Fingers hook this handle from below to open a jewellery tray, with a pull of up to 200 N. It sits on a flat silver band 72 mm high and 516 mm long, held by two M4 screws that stand 8 mm proud of the band, 48 mm either side of its middle and 37 mm above its lower edge. The handle is the ornament of a white traditional cabinet, so it should be a bright crescent that stays within the band's height; 6,000 are needed a year.

A crescent with a hollow back calls for casting, and 6,000 a year carries a die, so this is zinc, polished and nickel-plated.

It is 166 mm long and 24 high, with a straight top edge, and stands about 19 mm proud. The shell is 2.5 mm thick and open at the back and below, which leaves about 16 mm of finger depth at the lower edge. The crescent narrows outwards at 15 degrees, so it leaves the die freely. With plain edges, the lip that the fingers pull on is sharp, and the crescent's ends run out to sharp wedges. So both edges of the lip have a 1 mm radius, which runs on round the ends; the two take 2 mm of the 2.5 mm shell.

Fingers pull near the lower edge, and the handle levers about its top: 200 × 24 / 9 = 530 N, or 265 N a screw and 30 MPa in an M4. Each boss is an 8 mm wide web running into the top wall, which carries that load into the shell. The threads are 9.5 mm deep for 8 mm of screw, with over 4 mm of metal in front of the holes.

The model, in FreeCAD:

```python
"""Pull.

The origin is the middle of its top edge, on the band and 46 mm above the band's lower edge; y points up, z out of the band.
"""

from math import radians, tan

import FreeCAD as App
import Part
from FreeCAD import Vector

BAND_H = 72
PULL_L, PULL_H, PULL_OUT, PULL_WALL, PULL_RISE = 166, 29, 20, 2.5, 10
PULL_SHOULDER, PULL_R, PULL_TAPER, PULL_TIP = (15, 3), 7, 15, 1.5
PULL_EDGE_R = 1  # on both edges of the lip and round the ends
HOOD_L = PULL_L + 10  # past the crescent's ends, so that no flat cuts them off
HOOD_H = PULL_H + 5  # past the crescent's lowest point
PULL_CENTRES, BOSS_D, BOSS_DROP = 96, 8, 9  # standard 96 mm handle centres
BOSS_TAPER = 2
M4 = 4
M4_CORE = 3.3
PULL_THREAD = 9.5
PULL_BORE = 11.5
PULL_Z = BAND_H / 2 + PULL_RISE
PULL_SCREWS = [(x, PULL_Z - BOSS_DROP) for x in (-PULL_CENTRES / 2, PULL_CENTRES / 2)]


def bore(points, d, depth):
    return [Part.makeCylinder(d / 2, depth, Vector(x, y, 0)) for x, y in points]


def pull_hood(inset):
    """The pull's section filled to the band (z = 0), its top edge on the x axis, set in by `inset`."""
    out, drop = PULL_SHOULDER
    section = [
        (-HOOD_H, 0),
        (-inset, 0),
        (-drop - inset, out - inset),
        (-PULL_H, PULL_OUT - inset),
        (-HOOD_H, PULL_OUT - inset),
        (-HOOD_H, 0),
    ]
    wire = Part.makePolygon([Vector(-HOOD_L / 2, y, z) for y, z in section])
    hood = Part.Face(wire).extrude(Vector(HOOD_L, 0, 0))
    corner = Vector(0, -drop - inset, out - inset)
    shoulder = min(hood.Edges, key=lambda e: e.CenterOfMass.distanceToPoint(corner))
    return hood.makeFillet(PULL_R - inset, [shoulder])


def pull_envelope():
    """The hood, trimmed to a crescent that narrows away from the band."""
    sag = PULL_H - PULL_TIP
    radius = (PULL_L**2 / 4 + sag**2) / (2 * sag)
    cone = Part.makeCone(
        radius,
        radius - PULL_OUT * tan(radians(PULL_TAPER)),
        PULL_OUT,
        Vector(0, radius - PULL_H, 0),
    )
    return pull_hood(0).common(cone)


def pull_boss(x):
    """A boss with a round lower end, running up past the top of the pull and widening away from the band."""
    r = BOSS_D / 2
    r_out = r + PULL_OUT * tan(radians(BOSS_TAPER))
    centre, up = Vector(x, -BOSS_DROP, 0), Vector(0, 0, 1)
    end = Part.makeCone(r, r_out, PULL_OUT, centre, up, 180).rotated(centre, up, 180)
    section = [(-r, 0), (-r_out, PULL_OUT), (r_out, PULL_OUT), (r, 0), (-r, 0)]
    wire = Part.makePolygon([centre + Vector(dx, 0, z) for dx, z in section])
    web = Part.Face(wire).extrude(Vector(0, 2 * BOSS_DROP, 0))
    return end.fuse(web).removeSplitter()


def pull_casting():
    cavity = pull_hood(PULL_WALL).cut([pull_boss(x) for x, _ in PULL_SCREWS])
    casting = pull_envelope().cut(cavity)

    def at_boss_root(edge):
        # where a boss meets the inside of the hood
        c = edge.CenterOfMass
        return abs(abs(c.x) - PULL_CENTRES / 2) < 0.75 * BOSS_D and c.z > -c.y

    def is_rim(face):
        # the lip and the ends are one long face; the bosses' round ends are short
        return isinstance(face.Surface, Part.Cone) and face.BoundBox.XLength > PULL_CENTRES

    casting = casting.makeFillet(0.5, [e for e in casting.Edges if at_boss_root(e)])
    rim = next(f for f in casting.Faces if is_rim(f))
    edges = [e for e in rim.Edges if e.CenterOfMass.z > 0.01]  # all but those on the band
    return casting.makeFillet(PULL_EDGE_R, edges)


bosses = [(x, -BOSS_DROP) for x, _ in PULL_SCREWS]
result = (
    pull_casting()
    .cut(bore(bosses, M4_CORE, PULL_BORE))
    .cut(bore(bosses, M4, PULL_THREAD))
)
Part.show(result)
```
